Last gear of a robot's gearbox, which has to turn the road wheel outside. Datum: output axis, z = 0 on the gearbox's outer face, positive inward.

- Driven by a 15-tooth pinion, module 0.5, 20 degrees, profile shift +0.1, axis 11.25 mm away, z 1.35 to 6.2. Above z = 6.2 an 18.7 mm gear on that axis covers this one.
- Bearing: bore 5.5 mm, z -1.4 to 1.2; inner wall face at z = 1.2.
- Road wheel: socket 5.45 mm round with flats 3.75 mm apart, z -3 to -11.5. Two lands of 5.31 mm in it grip the shaft's round.
- A knurled 2 mm steel pin starts at z = -0.3 and runs inward to a second bearing at z = 14.4. Another gear turns on it from z = 5.9.
- Torque: 0.17 N m at stall.
- Wheel load: 4 N at z = -19, with 2.4 N sideways at the tyre's radius of 32.5 mm.
- Annual quantity 12,000.

With 15 teeth at 11.25 mm, this gear needs 30. I mould gear and wheel shaft as one acetal piece, so the 0.17 N m crosses no joint between them.

The shaft is 5.4 mm with flats 3.7 mm apart, and ends at z = -11.5, the bottom of the socket. Taken as a 5 x 3.7 mm bar, it sees about 170/(0.22 x 5 x 3.7²) = 11 MPa at stall. Wheel load and side scrub bend it with 147 N mm beside the bearing, about 14 MPa.

At stall the teeth carry 170/7.5 = 23 N. I make them 4.1 mm wide, as much as fits with 0.45 mm left below the covering gear; that gives about 37 MPa. A collar 0.3 mm high keeps them off the housing wall.

The wheel's middle is cored from both faces to a 1.7 mm web, so that it cools evenly and stays round. The gate sits in the upper recess. The pin is pressed 6 mm deep into a 1.98 mm bore.

The model, in CadQuery:

```python
"""Output gear. One with the wheel's shaft; z is the gearbox's."""

from math import acos, cos, degrees, pi, radians, sin, sqrt, tan
import cadquery as cq

SIDES = (-1, 1)
BOX_WALL = 1.2
CORE_DRAFT = 0.7
JOURNAL_H = 1.4
PIN_PRESS_BORE = 1.98
OUTPUT_PIN_Z = -0.3
OUTPUT_PIN_L = 16
MODULE, PRESSURE_ANGLE = 0.5, 20
OUTPUT_TEETH = 30
LAST_SHIFT = 0.1
WHEEL_ADDENDUM = 1.1
TOOTH_DEPTH = 2.2
WHEEL_BACKLASH, ROOT_R = 0.06, 0.15
END_PLAY = 0.15
THRUST_H = 0.3
THRUST_D = 6.6
OUTPUT_WHEEL_H = 4.1
OUTPUT_Z = BOX_WALL + END_PLAY
WEB_R = 5.3
WEB_T = 1.7
DEEP_WELL = 0.8
SHAFT_D, SHAFT_FLATS = 5.4, 3.7
SHAFT_OUT = 11.5
SHAFT_END_BORE, SHAFT_END_DEPTH = 1.6, 8


def polar(r, angle):
    return cq.Vector(r * cos(radians(angle)), r * sin(radians(angle)), 0)


def level(z):
    return cq.Workplane("XY", origin=(0, 0, z))


def flatted(d, flats, z=0):
    """A round section with two flats that face y."""
    x, y = sqrt(d**2 - flats**2) / 2, flats / 2
    return (
        level(z)
        .moveTo(-x, -y)
        .lineTo(x, -y)
        .threePointArc((d / 2, 0), (x, y))
        .lineTo(-x, y)
        .threePointArc((-d / 2, 0), (-x, -y))
        .close()
    )


def teeth(count, shift, z=0):
    """Involute teeth, each flank drawn as an arc; the first tooth points along +x."""
    alpha = radians(PRESSURE_ANGLE)
    pitch = MODULE * count / 2
    base, tip = pitch * cos(alpha), pitch + MODULE * (shift + WHEEL_ADDENDUM)
    root = tip - MODULE * TOOTH_DEPTH
    thickness = MODULE * (pi / 2 + 2 * shift * tan(alpha)) - WHEEL_BACKLASH

    def flank_angle(r):
        roll = acos(base / max(r, base))
        return degrees(thickness / 2 / pitch + tan(alpha) - alpha - tan(roll) + roll)

    def flank(r, side):
        return polar(r, side * flank_angle(r))

    low = root + ROOT_R
    foot_angle = flank_angle(root) + degrees(ROOT_R / root)
    tooth = []
    for side in SIDES:
        tooth += [
            cq.Edge.makeTangentArc(flank(low, side), flank(root, side) * -1, polar(root, side * foot_angle)),
            cq.Edge.makeThreePointArc(flank(low, side), flank(0.6 * low + 0.4 * tip, side), flank(tip, side)),
        ]
    tooth.append(cq.Edge.makeLine(flank(tip, -1), flank(tip, 1)))
    tooth.append(cq.Edge.makeLine(polar(root, foot_angle), polar(root, 360 / count - foot_angle)))
    outline = cq.Wire.assembleEdges(
        [
            edge.rotate(cq.Vector(0, 0, 0), cq.Vector(0, 0, 1), 360 * k / count)
            for k in range(count)
            for edge in tooth
        ]
    )
    return level(z).add(outline.translate(cq.Vector(0, 0, z))).toPending()


def web_ring(z):
    """Where a wheel is cored out, between its hub and its rim."""
    return level(z).circle(WEB_R).circle(THRUST_D / 2)


journal_end = -JOURNAL_H - 0.3
wheel_z = OUTPUT_Z + THRUST_H

wheel = (
    teeth(OUTPUT_TEETH, -LAST_SHIFT, wheel_z)
    .extrude(OUTPUT_WHEEL_H)
    .cut(web_ring(wheel_z).extrude(OUTPUT_WHEEL_H - WEB_T - DEEP_WELL))
    .cut(web_ring(wheel_z + OUTPUT_WHEEL_H).extrude(-DEEP_WELL))
)

# A moulded hole that is SHAFT_END_BORE wide at its far end and opens toward its mouth.
mouth = SHAFT_END_BORE / 2 + SHAFT_END_DEPTH * tan(radians(CORE_DRAFT))
end_bore = cq.Solid.makeCone(mouth, SHAFT_END_BORE / 2, SHAFT_END_DEPTH, cq.Vector(0, 0, -SHAFT_OUT))

result = (
    flatted(SHAFT_D, SHAFT_FLATS, -SHAFT_OUT)
    .extrude(SHAFT_OUT + journal_end)
    .faces("<Z")
    .edges()
    .chamfer(0.3)
    .union(level(journal_end).circle(SHAFT_D / 2).extrude(OUTPUT_Z - journal_end))
    .union(level(OUTPUT_Z).circle(THRUST_D / 2).extrude(THRUST_H))
    .union(wheel)
    .cut(level(OUTPUT_PIN_Z).circle(PIN_PRESS_BORE / 2).extrude(OUTPUT_PIN_L))
    .cut(cq.Workplane(obj=end_bore))
)
```
